Design the left hand of a full-size research humanoid. It has no moving fingers, but should look like a relaxed human hand and let a strap or a bag handle hang from it. Measure from the end face of the wrist's metal cuff.
- Cuff: 46 mm outside, with a socket 28 mm wide and 26 mm deep. An M5 screw crosses the socket 14 mm below the face, through the thickness of the hand.
- Load: 2 kg, its centre 72 mm beyond the face, in any direction; the strap may hang on one finger.
- Size: up to 200 mm beyond the face and 115 mm wide over the thumb.
- Keep it light, since its weight counts against what the arm can lift.
- 20 a year, for dry indoor use.

Fixed fingers make this one piece, and at 20 a year one printed piece in resin beats a mould or an assembly.

A stub 27.6 mm thick and 25 mm long fills the cuff's socket, and a 5.8 mm cross hole takes the M5 screw. The load bends the stub by 20 N x 72 mm = 1.4 Nm, under 1 MPa. From a strap at the far end of the longest finger it is 20 N x 152 mm = 3.0 Nm, about 1.7 MPa, which is still little for resin.

The palm is hollow with 3 mm walls to save weight. A closed hollow would trap liquid resin, so a 16 mm hole runs out through the stub and drains it.

Each finger has two segments, 17 and 15 mm wide, and curls toward the palm. This holds a strap while the forearm is level and the palm faces up, and also while the arm hangs: the outer segments then rise by at least 18° toward their tips and hook the strap. A gentler curl, with the fingertips 36 mm farther from the wrist, would let them fall by about 43°, and the strap would slide off. With the whole 20 N at one fingertip, about 49 mm from the knuckle, the root sees at most about 1.1 MPa. The edges are rounded to 3.5 mm. The longest finger ends 152 mm beyond the cuff, and the hand is about 99 mm wide over the thumb.

The model, in build123d:

```python
"""Hand left. The origin is on the wrist's pitch axis, 78 mm above the cuff's end face; the fingers point to -z, the thumb is on the -y side and the palm faces -x."""

import math
from bisect import bisect
from functools import cache
from itertools import accumulate
from build123d import *

X = Vector(1, 0, 0)
Y = Vector(0, 1, 0)
Z = Vector(0, 0, 1)
CUT = Mode.SUBTRACT
FAR = 1000


def polar(r, degrees):
    return r * math.cos(math.radians(degrees)), r * math.sin(math.radians(degrees))


def disc(d, u=0, v=0):
    return Face(Wire.make_circle(d / 2, Plane((u, v, 0))))


def belt(*wheels):
    """The outline that a belt takes anticlockwise round wheels (u, v, radius); a negative radius is a hollow."""
    runs, edges = [], []
    for (u0, v0, r0), (u1, v1, r1) in zip(wheels, wheels[1:] + wheels[:1]):
        out = math.degrees(math.atan2(v1 - v0, u1 - u0) - math.acos((r0 - r1) / math.hypot(u1 - u0, v1 - v0)))
        runs.append((Vector(u0, v0) + polar(r0, out), Vector(u1, v1) + polar(r1, out), out))
    for k, (u, v, r) in enumerate(wheels):
        if r:
            turn = (runs[k][2] - runs[k - 1][2]) % 360 - 360 * (r < 0)
            edges.append(Edge.make_three_point_arc(runs[k - 1][1], Vector(u, v) + polar(r, runs[k - 1][2] + turn / 2), runs[k][0]))
        edges.append(Edge.make_line(*runs[k][:2]))
    return Face(Wire(edges))


def sheet_of(axis, at):
    """The sketch plane across an axis: (y, z) across x, (x, z) across y, (x, y) across z."""
    return {"x": Plane.YZ.offset(at), "y": Plane.XZ.offset(-at), "z": Plane.XY.offset(at)}[axis]


def prism(sketch, axis, lo=-FAR, hi=FAR):
    return Solid.extrude(sheet_of(axis, lo) * sketch, {"x": X, "y": Y, "z": Z}[axis] * (hi - lo))


def rod(d, start, way, length):
    return Solid.make_cylinder(d / 2, length, Plane(Vector(start), z_dir=way))


def drill(d, points, way, depth):
    add([rod(d, p, way, depth) for p in points], mode=CUT)


def turned(*corners, at=Plane.XY, mode=Mode.ADD):
    """Revolves corners (diameter, z), or (diameter, z, chamfer), about the plane's axis."""
    points, path = [Vector(c[0] / 2, c[1]) for c in corners], []
    for k, p in enumerate(points):
        edge = (*corners[k], 0)[2]
        path += [p + (q - p).normalized() * edge for q in (points[k - 1], points[(k + 1) % len(points)])] if edge else [p]
    revolve(Face(Wire.make_polygon([at.from_local_coords((p.X, 0, p.Y)) for p in path])), Axis(at.origin, at.z_dir), mode=mode)


def sided(s):
    if s < 0:
        mirror(about=Plane.YZ, mode=Mode.REPLACE)


TORSO_ROWS = [
    (694, -120, 120, -20, 14, 3, 3, -3), (691, -150, 150, -42, 33, 3, 3, -5), (680, -170, 170, -73, 60, 3.1, 3.2, -7),
    (660, -182, 182, -107, 86, 3.3, 3.4, -10), (630, -188, 188, -135, 104, 3.6, 3.5, -12), (587, -194, 194, -151, 113, 3.7, 3.5, -14),
    (540, -200, 200, -157, 116, 3.3, 3.5, -16), (505, -201, 201, -159, 116, 3.2, 3.4, -18), (470, -190, 190, -159, 115, 3.2, 3.5, -18),
    (420, -171, 171, -156, 113, 3.4, 3.8, -18), (340, -160, 160, -147, 111, 3.4, 4.1, -18), (265, -156, 156, -140, 109, 3.5, 4.2, -20),
    (200, -155, 155, -135, 100, 3.6, 4, -30), (150, -153, 153, -129, 70, 3.5, 3, -38), (122, -142, 142, -120, 50, 3.2, 3, -40),
    (104, -118, 118, -106, 30, 3, 3, -40)]
HEAD_ROWS = [
    (956, -14, 14, -12, 22, 2.2, 2.2, 5), (952, -35, 35, -37, 44, 2.2, 2.2, 4), (940, -56, 56, -64, 66, 2.3, 2.3, 2),
    (915, -73, 73, -90, 84, 2.4, 2.3, -1), (880, -80, 80, -103, 90, 2.4, 2.3, -6), (840, -78, 78, -108, 80, 2.4, 2.3, -16),
    (800, -70, 70, -107, 57, 2.4, 2.3, -28), (765, -60, 60, -102, 44, 2.4, 2.3, -34), (738, -50, 50, -96, 36, 2.4, 2.3, -34)]
SKULL_ROWS = [
    (915, -70, 70, -87, 81, 2.4, 2.3, -1), (880, -77, 77, -100, 87, 2.4, 2.3, -6), (845, -75, 75, -105, 80, 2.4, 2.3, -14),
    (805, -68, 68, -104, 57, 2.4, 2.3, -26), (765, -57, 57, -99, 45, 2.4, 2.2, -28), (738, -49, 49, -92, 43, 2.3, 2.1, -20),
    (726, -46, 46, -81, 43, 2.1, 2.1, -12), (719, -45, 45, -58, 43, 2.1, 2.1, -7), (705, -45, 45, -52, 43, 2.1, 2.1, -5),
    (690, -47, 47, -57, 44, 2.1, 2.1, -6), (672, -51, 51, -72, 47, 2.1, 2.1, -10), (655, -54, 54, -86, 50, 2.1, 2.1, -14)]
UPPER_ARM_ROWS = [
    (-48, -96, -96, -48, 48, 2, 2, 0, 48), (-49, -74, -70, -49, 49, 2, 2, 0, 49), (-52, -56, -35, -52, 52, 2.1, 2.1, 0, 53),
    (-58, -45, 8, -53, 53, 2.4, 2.4, 0, 52), (-66, -40, 36, -53, 53, 2.7, 2.7, 0, 34), (-77, -37, 45, -51, 52, 2.8, 2.8, 0, -8),
    (-100, -35, 43, -45, 48, 2.9, 2.8, 0, -75), (-170, -34, 39, -36, 42, 3.4, 2.8, 2), (-240, -33, 37, -33, 36, 4, 3, 1),
    (-312, -32, 35, -31, 31, 4, 4, 0)]
FOREARM_ROWS = [
    (-10, -35, 37, -32, 38, 3, 3, 3), (-60, -38, 40, -36, 44, 3, 2.6, 3), (-105, -38, 40, -37, 43, 2.7, 2.5, 2),
    (-150, -37, 38, -39, 39, 2.5, 2.4, 0), (-190, -36, 36, -40, 36, 2.4, 2.4, 0)]
THIGH_ROWS = [
    (56, 90, 90, -56, 56, 2, 2, 0, -56), (62, 87, 87, -62, 62, 2, 2, 0, -62), (65, 78, 79, -65, 65, 2, 2, 0, -65),
    (66, 45, 63, -66, 66, 2, 2, 0, -67), (68, -10, 54, -69, 67, 2.2, 2.1, 0, -76), (55, -62, 50, -73, 66, 2.7, 2.5, -2, -92),
    (-30, -68, 48, -78, 62, 3.2, 2.8, -8, -115), (-130, -51, 46, -81, 42, 3.4, 3, -20, -155), (-220, -48, 45, -79, 22, 3.6, 3.6, -28),
    (-300, -47, 45, -72, 22, 4, 4, -26)]
SHIN_ROWS = [
    (70, -41, 41, -42, 30, 5, 3, -10), (40, -44, 44, -64, 30, 4.5, 3, -15), (-20, -47, 47, -79, 30, 4, 3, -20),
    (-100, -41, 41, -83, 25, 3.6, 3, -30), (-180, -37, 37, -75, 15, 3.4, 3, -32), (-250, -31, 31, -59, 10, 3.4, 3, -26),
    (-325, -27, 27, -42, 5, 3.6, 3, -18)]
PALM_ROWS = [
    (-78, -18, 18, -20, 20, 2.2, 2.2, 0), (-100, -17, 20, -31, 31, 3, 3, 0), (-132, -15, 21, -39, 39, 4, 4, 0),
    (-175, -11, 19, -40, 40, 5, 5, 0), (-184, -8, 17, -39, 39, 5, 5, 0)]
SHOE_ROWS = [
    (-146, -16, 16, -70, -31, 4, 3, -50), (-139, -28, 28, -72, -27, 4, 3.5, -50), (-116, -40, 40, -74, -23, 4, 4, -50),
    (-70, -42, 42, -74, -18, 4, 4, -50), (0, -44, 44, -74, -15, 4, 4, -50), (60, -51, 51, -74, -17, 4, 3.5, -50),
    (110, -53, 53, -74, -24, 4, 3.2, -50), (148, -43, 43, -73, -30, 4, 3.2, -50), (169, -27, 27, -71, -34, 4, 3.2, -50),
    (176, -14, 14, -69, -36, 4, 3, -50)]


def section(z0, x0, x1, y0, y1, front, back, mid, z1):
    """A closed, full oval from (x0, z0) to (x1, z1), and from y0 to y1."""
    fine = []
    for k in range(401):
        c, s = math.sin(k * math.pi / 200), math.cos(k * math.pi / 200)
        power, depth = (back, y1 - mid) if s > 0 else (front, y0 - mid)
        u = 0.5 + 0.5 * math.copysign(abs(c) ** (2 / power), c)
        fine.append(Vector(x0 + (x1 - x0) * u, mid + depth * abs(s) ** (2 / power), z0 + (z1 - z0) * u))
    run = [0, *accumulate((b - a).length for a, b in zip(fine, fine[1:]))]
    spots = [(bisect(run, s := run[-1] * (k + 0.3) / 30) - 1, s) for k in range(30)]
    p = [fine[i] + (fine[i + 1] - fine[i]) * ((s - run[i]) / (run[i + 1] - run[i])) for i, s in spots] * 2
    way = [(p[k + 1] - p[k - 1]) * (2 / 3) - (p[k + 2] - p[k - 2]) / 12 for k in range(31)]
    return Wire([Edge.make_spline(p[k:k + 11], [way[k], way[k + 10] * 0.99], parameters=list(range(11)), scale=False) for k in (0, 10, 20)])


def even(rows, count):
    """Rows at even steps, on curves that pass through the given ones and never overshoot them."""
    rows = [(*r, r[0])[:9] for r in rows]
    steps = [math.hypot(b[0] + b[8] - a[0] - a[8], 2 * max(abs(v - u) for u, v in zip(a[1:5], b[1:5]))) for a, b in zip(rows, rows[1:])]
    rates = [[(v - u) / h for u, v in zip(a, b)] for a, b, h in zip(rows, rows[1:], steps)]
    slopes = [rates[0], *([2 * p * q / (p + q) if p * q > 0 else 0 for p, q in zip(a, b)] for a, b in zip(rates, rates[1:])), rates[-1]]
    out = []
    for i in range(count):
        s, k = i * sum(steps) / (count - 1), 0
        while k < len(steps) - 1 and s > steps[k]:
            s, k = s - steps[k], k + 1
        t, h = s / steps[k], steps[k]
        out.append([(1 + 2 * t) * (1 - t) ** 2 * a + t * (1 - t) ** 2 * h * p + t * t * (3 - 2 * t) * b + t * t * (t - 1) * h * q
                    for a, b, p, q in zip(rows[k], rows[k + 1], slopes[k], slopes[k + 1])])
    return out


def inset(rows, wall):
    """The rows of the room that lies a wall's thickness inside."""
    out = []
    for k, (z0, x0, x1, y0, y1, front, back, mid, z1) in enumerate(rows):
        p, q = rows[max(k - 1, 0)], rows[min(k + 1, len(rows) - 1)]
        across = Vector(x1 - x0, z1 - z0).normalized()
        ways = Vector(q[1] - p[1], q[0] - p[0]), Vector(q[2] - p[2], q[8] - p[8])
        along = Vector(across.Y, -across.X)
        along *= math.copysign(1, along.dot(ways[0] + ways[1]))
        turn = math.copysign(wall, along.X * across.Y - along.Y * across.X)
        a, b = (Vector(-w.Y, w.X).normalized() * turn * way for w, way in zip(ways, (1, -1)))
        run, shift = along.dot(ways[0] + ways[1]) / 2, along.dot(a + b) / 2
        thin = [wall * math.hypot(1, g) - g * shift for g in ((p[3] - q[3]) / run, (q[4] - p[4]) / run)]
        out.append((z0 + a.Y, x0 + a.X, x1 + b.X, y0 + thin[0], y1 - thin[1], front, back, mid, z1 + b.Y))
    return out


SKINS = {"torso": (TORSO_ROWS, 36), "head": (HEAD_ROWS, 22), "skull": (SKULL_ROWS, 30), "upper arm": (UPPER_ARM_ROWS, 28),
         "forearm": (FOREARM_ROWS, 10), "thigh": (THIGH_ROWS, 34), "shin": (SHIN_ROWS, 16), "shoe": (SHOE_ROWS, 26), "palm": (PALM_ROWS, 12)}


@cache
def skin(name, wall=0):
    """The smooth body of a link, or the room a wall's thickness inside it."""
    rows = even(*SKINS[name])
    return Solid.make_loft([section(*r) for r in (inset(rows, wall) if wall else rows)])


CUFF_END = -78
STUB = 28


def phalanx(sketch, axis, middle, width):
    bar = prism(sketch, axis, middle - width / 2, middle + width / 2)
    ends = bar.faces().filter_by(GeomType.PLANE).filter_by({"x": Axis.X, "y": Axis.Y}[axis])
    return bar.fillet(3.5, ends.edges())


@cache
def make_hand(s):
    with BuildPart() as hand:
        add(skin("palm"))
        turned((0, CUFF_END - 5), (STUB - 0.4, CUFF_END - 5), (STUB - 0.4, -53, 1), (0, -53))
        add(skin("palm", 3) & prism(disc(200), "z", -174, CUFF_END - 8), mode=CUT)
        drill(16, [Z * -53], -Z, 40)                  # the hollow palm drains through the stub
        for y, short in zip((-28.5, -9.5, 9.5, 28.5), (4, 0, 3, 11)):
            joint, tip = (-9, short / 2 - 221), (-38 + short / 2, short - 209)   # the tip rises, to hook a strap while the arm hangs
            add(phalanx(belt((5, -186, 10), (*joint, 9)), "y", y, 17))
            add(phalanx(belt((*joint, 8), (*tip, 6)), "y", y, 15))
        add(phalanx(belt((-23, -114, 14), (-46, -152, 10)), "x", -13, 20))
        add(phalanx(belt((-46, -152, 9), (-52, -190, 7)), "x", -15, 17))
        drill(5.8, [(-20, 0, -64)], X, 40)
        sided(s)
    return hand.part


result = make_hand(1)
```
